A rising crosspiece in a gripper pulls each finger's lever through a short connecting piece. Seen from the side, with the screw's axis as zero:

- Upper pin: 3 mm across, 16 out, in a slot 4.4 mm wide. The slot's round end lies 9 out.
- Lower pin: 3 mm across, 22.5 out and 18 below the upper one when the gripper is open, in a slot 4.6 mm wide that leaves 6 mm below the pin.
- The crosspiece is driven with up to 220 N, shared by two fingers; it pulls to close and pushes to open.
- Both pins are held by their neighbours, so the turning happens in this piece.
- Goods may be damp, and there is no regular greasing.

Two are needed in each gripper, or 200 a year.

The pins' places set the length: 6.5 across and 18 down make 19.1 mm between centres. The rest is a flat bar with round ends, laser-cut from 4 mm stainless 304, which needs no coating that could wear off in the eyes.

Four millimetres fills both slots but for 0.4 and 0.6 mm, so the link can hardly tilt on its pins. It also spreads the load: half of 220 N, at the link's slant, is 117 N, or 10 MPa on a 3 mm pin.

The bar is 8 mm wide. Beside each hole that leaves about 20 mm² and 6 MPa. Its 4 mm end radius clears the upper slot's round end by at least 1.7 mm and the lower slot's floor by 2.

Laser-cut holes are rough and slightly conical, so both are reamed, to 3.05 mm, to turn freely with little play.

The part in OpenSCAD (millimetres):

```openscad
// Finger link. Lies flat, the upper pin's hole at the origin and the lower one's on +x.
//
// YOKE_PIN is the upper pin and LEVER_PIN the lower: distance out from the screw's axis,
// and height from the flange that the gripper hangs on.

$fn = 96;

LEVER_PIN = [22.5, -119];
YOKE_PIN = [16, -101];
LINK_T = 4;
LINK_W = 8;

LINK_L = norm(LEVER_PIN - YOKE_PIN);
PIN_3 = 3;

module at_pins() {
    for (x = [0, LINK_L])
        translate([x, 0])
            children();
}

linear_extrude(LINK_T)
    difference() {
        hull()
            at_pins() circle(d = LINK_W);
        at_pins() circle(d = PIN_3 + 0.05);
    }
```
